Please design the seat by which a drive axle hangs in its chassis. One sits on each side, welded to the inner face of a 10 mm steel rail, 235 mm from the machine's midline. The rail has a slot for the axle tube, 82 mm wide with a round top, centred on the axle; it ends 4 mm above the seat's underside.

The axle's saddle comes up from below. Its flat top is 136 mm long and 44 mm wide, centred 208 mm from the midline. It has two M12 threads, 50 mm ahead of and behind the axle's centreline. The bolts go in from above and need room for a socket.

Each saddle pushes up with at most 8.5 kN at the machine's rated load. Drive torque adds 300 N m about the axle. Expect shocks, mud and water. We build 150 machines a year, so 300 seats.

The saddle's force acts 27 mm from the rail, so the seat is a short bracket in bending: 8.5 kN x 27 mm = 230 N m. A plate 140 mm long and 15 mm thick has a section modulus of 5,250 mm³, which gives 44 MPa. Drive torque adds 3 kN at one bolt, so that half of the plate carries 4.25 + 3 = 7.25 kN: 7.25 kN x 27 mm = 196 N m on 2,625 mm³, or 75 MPa. S355 leaves plenty for shocks.

The length covers the 136 mm saddle. The width, 52 mm, runs from the rail to 25 mm past the bolt line, so nearly the whole saddle top bears.

Two 13.5 mm holes take the M12 bolts and let the axle be lined up. Drive torque puts 300 N m / 0.1 m = 3 kN on a bolt, which is light for M12. An 18 mm head stays 18 mm clear of the rail, enough for a socket.

The piece is laser cut from flat plate. Its two free corners are rounded to 10 mm; the rail edge stays straight for the weld, and is bevelled beneath after cutting.

The saddle's push pulls on the weld beneath the seat. There the saddle leaves only 235 - 208 - 22 = 5 mm to the rail, and 4.25 mm when the bolts' play is used up. The saddle would ride on a fillet with 7 mm legs; one with 4 mm legs would have 0.25 mm to spare, and is thin for a 15 mm plate. So the seat's lower rail edge is bevelled by 6 mm at 45 degrees, and the weld fills the bevel and is ground flush with the underside. The rail's slot splits it into two runs of 52 mm. With 2 mm taken off for the root, the throat is 4 mm; the weld's middle lies 12 mm below the seat's top. The harder loaded run takes 196 N m / 12 mm = 16.3 kN on 4 mm x 52 mm = 208 mm², which gives 78 MPa; reckoned as a fillet, such a weld in S355 bears about 240 MPa.

CAD program (build123d, mm):

```python
"""Axle seat."""

from math import acos, atan2, cos, degrees, dist, radians, sin
from build123d import *

CLEAR = {3: 3.4, 4: 4.5, 5: 5.5, 6: 6.6, 8: 9, 10: 11, 12: 13.5, 16: 17.5}
SADDLE_X = 208
SADDLE_PITCH = 100
RAIL_X = 235
SEAT_T, SEAT_W, SEAT_L = 15, 50, 140
SEAT_BEVEL = 6  # for the weld beneath, which is ground flush so that the saddle seats
SIDES = (1, -1)


def polar(r, angle, centre=(0, 0)):
    return centre[0] + r * cos(radians(angle)), centre[1] + r * sin(radians(angle))


def wrap(*discs):
    """The outline of a band laid anticlockwise round discs (x, y, r); a negative r is a hollow, 0 a corner."""
    pairs = list(zip(discs, discs[1:] + discs[:1]))
    normals = [degrees(atan2(b[1] - a[1], b[0] - a[0]) - acos((a[2] - b[2]) / dist(a[:2], b[:2]))) for a, b in pairs]
    with BuildSketch() as sketch:
        with BuildLine():
            for (a, b), before, after in zip(pairs, normals[-1:] + normals, normals):
                if a[2]:
                    sweep = (after - before) % 360 if a[2] > 0 else -((before - after) % 360)
                    ThreePointArc(*(polar(a[2], before + sweep * f, a) for f in (0, 0.5, 1)))
                Line(polar(a[2], after, a), polar(b[2], after, b))
        make_face()
    return sketch.sketch


def outline(*corners):
    """The outline through corners (x, y), or (x, y, r) where it is rounded."""
    if sum(a[0] * b[1] - a[1] * b[0] for a, b in zip(corners, corners[1:] + corners[:1])) < 0:
        corners = corners[::-1]
    discs = []
    for before, corner, after in zip(corners[-1:] + corners, corners, corners[1:] + corners[:1]):
        here, r = Vector(corner[:2]), corner[2] if len(corner) > 2 else 0
        u, v = (Vector(before[:2]) - here).normalized(), (Vector(after[:2]) - here).normalized()
        centre = here + (u + v) * (r / u.cross(v).length) if r else here
        discs.append((centre.X, centre.Y, r if v.cross(u).Z > 0 else -r))
    return wrap(*discs)


def mirrored(*corners):
    """Corners of a right half, and those of the left half after them."""
    return (*corners, *((-c[0], *c[1:]) for c in corners[::-1]))


def drill(points, d, plane=Plane.XY, depth=None):
    with Locations(*(Location(plane) * Pos(*p) for p in points)):
        Hole(d / 2, depth)


with BuildPart() as part:
    extrude(outline(*mirrored((SEAT_L / 2, SADDLE_X - SEAT_W / 2, 10), (SEAT_L / 2, RAIL_X))), SEAT_T)
    chamfer(part.edges().group_by(Axis.Y)[-1].group_by(Axis.Z)[0], SEAT_BEVEL)
    drill([(s * SADDLE_PITCH / 2, SADDLE_X) for s in SIDES], CLEAR[12])

result = part.part
```
